One button and a few lamps run our pool robot. This part is their face, and it keeps their circuit board dry at 3 m depth.

Datum: the button's middle on the outer surface, depth downward, y to the tail. The button sits in a plated ring of 25 mm and on a rubber boot 20.3 mm across, which seals on a seat 7 mm deep. The board, 49 x 31 mm, is centred at y -1.5. Its face with switch and lamps lies 13.5 deep, with 2.2 mm screws at x ±20. A light diffuser, 78.5 x 4.8 mm and 1.4 thick, sits flush at y -17, lit from the board. Mode lamps should show only when lit.

The face continues the deck's crown. It fills a recess that tapers from 91 mm wide at y 19, where the next panel begins, to 81.5 mm at y -21. The deck has a 57 x 39 mm hole round the board's place and a 7.2 mm hole round each clamp screw's place, with its floor's top 3 mm deep. Clamps pull from below with 2.9 mm screws at x ±34. A welded cap will close the back at 18 mm. Sun and chlorine; 100,000 a year.

Light must pass through, water must not. Tinted polycarbonate hides the lamps until they are lit, is tough under a thumb and welds to a cap of its own kind. It must be a UV-stabilised grade, as plain polycarbonate yellows and turns brittle in the sun.

The face is up to 3 mm thick. Behind it a box of 56 x 38 mm, with 2.5 mm walls, reaches down 18 mm and leaves 1 mm round the board. A shallow groove in its rim takes the melt of the cap's weld. The groove is 0.4 mm deep, so a bead of 0.4 mm would only touch its floor and not melt into a seal. The cap's designer is asked for a bead 0.7 mm tall, 0.7 wide at its foot and 0.25 at its tip: 0.3 mm then melts down, and its section of 0.33 mm² fits in the groove's 0.36.

The diffuser lies in a blind pocket, 1.6 mm deep from the datum. The remaining 1.4 mm wall stays closed, so the lamps shine through it and there is no joint to seal. The face curves down toward its sides, so a flat diffuser would be flush in the middle but stand 0.3 mm proud at its ends. The diffuser's designer is asked for a top that follows the face, from 1.4 mm thick in the middle to 1.1 at the ends. The button's well is then the only opening in the face: a stepped bore with a flat seat for the boot and a 10 mm hole below it for the switch.

Two posts inside carry the board. Two outside, at x ±34, take the clamp screws, so none of these pierces the dry room.

CAD program (build123d, mm):

```python
"""Control panel."""

import math
from functools import cache
from build123d import *

THICK = 3
DRAFT, DEEP_DRAFT = 1, 0.6
SIDES = (1, -1)  # left, right
SCREWS = {2.2: (1.7, 1.9, 2.5, 4.6), 2.9: (2.3, 2.5, 3.2, 6), 3.5: (2.7, 3, 3.9, 7.2), 4.2: (3.3, 3.6, 4.6, 8.6), 5.5: (4.3, 4.7, 6, 12)}
PILOT, STIFF_PILOT, CLEAR, BOSS = ({d: row[k] for d, row in SCREWS.items()} for k in range(4))
CROWN_Z, CROWN_Y, CROWN_R = 214.2, -10, 725
CAMBER, CAMBER_Y, CAMBER_R, CAMBER_X = 16.7, 40, 1150, 138
SEAM_Y = 12.7
POD_WALL, WELD_GROOVE = 2.5, 0.4  # of the dry room
PANEL = [(61.5, SEAM_Y), (45.3, -80), (40.5, -120)]
BUTTON_Y = -99
BUTTON_RING_D = 25
BUTTON_SEAT = 20.5
PANEL_TILT = 7
LIGHT_BAR, LIGHT_BAR_Y, LIGHT_BAR_DEPTH = (78.5, 4.8), -17, 1.6
POD, POD_Y, POD_DEPTH, POD_POSTS, PANEL_BOARD_Z, PANEL_BOARD_POSTS = (56, 38), -1.5, 18, (-34, 34), -13.5, (-20, 20)
BOOT_SEAT = -7


def slope(degrees):
    return math.tan(math.radians(degrees))


def Post(d, root, tip, draft=DRAFT, mode=Mode.ADD):
    """A drafted round along z, d across at its tip."""
    height = abs(tip - root)
    base = Plane((0, 0, root), (1, 0, 0), (0, 0, tip - root))
    return BasePartObject(Solid.make_cone(d / 2 + height * slope(draft), d / 2, height, base) if draft else Solid.make_cylinder(d / 2, height, base), mode=mode)


def Bore(d, start, end, mode=Mode.SUBTRACT):
    """A straight hole along z."""
    return BasePartObject(Solid.make_cylinder(d / 2, abs(end - start), Plane.XY.offset(min(start, end))), mode=mode)


def Cored(d, mouth, end, mode=Mode.SUBTRACT):
    """A hole along z that narrows from its mouth, as its core pin does."""
    return Post(d - 2 * abs(end - mouth) * slope(DEEP_DRAFT), mouth, end, DEEP_DRAFT, mode)


def oblong(width, height, radius, z=0, x=0, y=0):
    """A rounded rectangle, or a slot if the radius is half its height."""
    outline = Face.make_rect(width, height)
    if radius >= height / 2:
        r, end = height / 2, (width - height) / 2
        outline = Face(Wire([edge for s in SIDES for edge in (Edge.make_line((-s * end, -s * r), (s * end, -s * r)), Edge.make_three_point_arc((s * end, -s * r), (s * (end + r), 0), (s * end, s * r)))]))
    elif radius:
        outline = outline.fillet_2d(radius, outline.vertices())
    return Pos(x, y, z) * outline


def blend(*faces, ruled=True):
    """A loft through the faces; its flat sides become true planes."""
    body = Solid.make_loft([face.outer_wire() for face in faces], ruled)
    flat = lambda face: ruled and face.geom_type == GeomType.BSPLINE and len(face.edges()) == 4 and face.is_planar
    return Solid(Shell([Face(Wire.make_polygon([edge @ 0 for edge in face.outer_wire().order_edges()])) if flat(face) else face for face in body.faces()])).fix()


def Pad(width, height, radius, root, tip, draft=DRAFT, mode=Mode.ADD):
    """A drafted block along z, with its size and corner radius given at the root."""
    less = abs(tip - root) * slope(draft)
    corner = max(radius - less, 0.2) if radius else 0
    return BasePartObject(blend(oblong(width, height, radius, root), oblong(width - 2 * less, height - 2 * less, corner, tip)), mode=mode)


def weld_bead(size, radius, foot, tip):
    """A ridge on z = 0 along the middle of a dry room's wall, so wide at its foot and at its tip."""
    ring = lambda way: blend(*[oblong(size[0] + way * width, size[1] + way * width, radius + way * width / 2, z) for width, z in ((foot, 0), (tip, WELD_GROOVE))])
    return ring(1) - ring(-1)


def mirrored(points):
    """The whole of an outline from its half on the positive side."""
    return [*points, *[(-u, v) for u, v in reversed(points) if u]]


def crown_z(x, y):
    t = x / CAMBER_X
    return CROWN_Z - (y - CROWN_Y) ** 2 / (2 * CROWN_R) - (CAMBER - (y - CAMBER_Y) ** 2 / (2 * CAMBER_R)) * (0.65 * t**2 + 0.35 * t**4)


@cache
def under_crown(depth=0):
    """All that lies so deep under the crown, or deeper."""
    rows = [[(x, y, crown_z(x, y) - depth) for x in range(-175, 176, 25)] for y in range(-175, 226, 40)]
    return Solid.extrude(Face.make_surface_from_array_of_points(rows, tol=0.01, max_deg=5), (0, 0, -90))


PANEL_PLACE = Pos(0, BUTTON_Y, crown_z(0, BUTTON_Y)) * Rot(PANEL_TILT, 0, 0)


def pod_seam(size, depth):
    """The middle line of a dry room's rim."""
    return [v - POD_WALL - depth * slope(DRAFT) for v in size]


PANEL_SEAM = pod_seam(POD, POD_DEPTH - THICK)


def panel_outline(rows, grow, z0=180, z1=220):
    """The control panel's tapered field, as an upright prism."""
    points = [(x + grow, y + grow * way) for (x, y), way in zip(rows, (1, *[0] * (len(rows) - 2), -1))]
    with BuildPart() as field:
        with BuildSketch(Plane.XY.offset(z0)) as outline:
            Polygon(*mirrored(points[::-1]), align=None)
            if rows[-1] == PANEL[-1]:
                fillet(outline.vertices().group_by(Axis.Y)[0], 3 + grow)
        extrude(amount=z1 - z0, dir=(0, 0, 1))
    return field.part


def panel_seat(depth):
    """All that lies so deep under the control panel's tilted plane, or deeper."""
    return PANEL_PLACE * Solid.make_box(140, 80, 40, Plane((-70, -40, -40 - depth)))


@cache
def make_control_panel():
    """Built about the button, square to the crown there."""
    local = PANEL_PLACE.inverse()
    with BuildPart() as panel:
        add(local * ((panel_outline(PANEL[1:], -0.1) & under_crown()) - panel_seat(THICK)))
        with Locations((0, POD_Y)):  # dry room for the panel board
            Pad(*POD, 5, -THICK, -POD_DEPTH)
            Pad(POD[0] - 2 * POD_WALL, POD[1] - 2 * POD_WALL, 2.5, -POD_DEPTH, -THICK, mode=Mode.SUBTRACT)
        with Locations((0, POD_Y, -POD_DEPTH)):  # takes the melt of the cap's bead, which must be 0.7 tall
            add(weld_bead(PANEL_SEAM, 3.6, 1, 0.8), mode=Mode.SUBTRACT)
        Post(24, -THICK, -8.6)
        Bore(BUTTON_RING_D + 0.2, 1, -1.5)
        Bore(BUTTON_SEAT, 0, -4.3)
        Post(BUTTON_SEAT - 0.2, -4.3, BOOT_SEAT, 2, Mode.SUBTRACT)
        Bore(10, BOOT_SEAT, -9)
        with Locations((0, LIGHT_BAR_Y)):
            Pad(LIGHT_BAR[0] + 0.2, LIGHT_BAR[1] + 0.2, 99, 1, -LIGHT_BAR_DEPTH, 0, Mode.SUBTRACT)
        with Locations(*[(x, 0) for x in PANEL_BOARD_POSTS]):
            Post(BOSS[2.2], -THICK, PANEL_BOARD_Z)
            Cored(STIFF_PILOT[2.2], PANEL_BOARD_Z, -THICK)
        with Locations(*[(x, 0) for x in POD_POSTS]):
            Post(BOSS[2.9], -THICK, -POD_DEPTH)
            Cored(STIFF_PILOT[2.9], -POD_DEPTH, -THICK)
    return panel.part


result = make_control_panel()
```
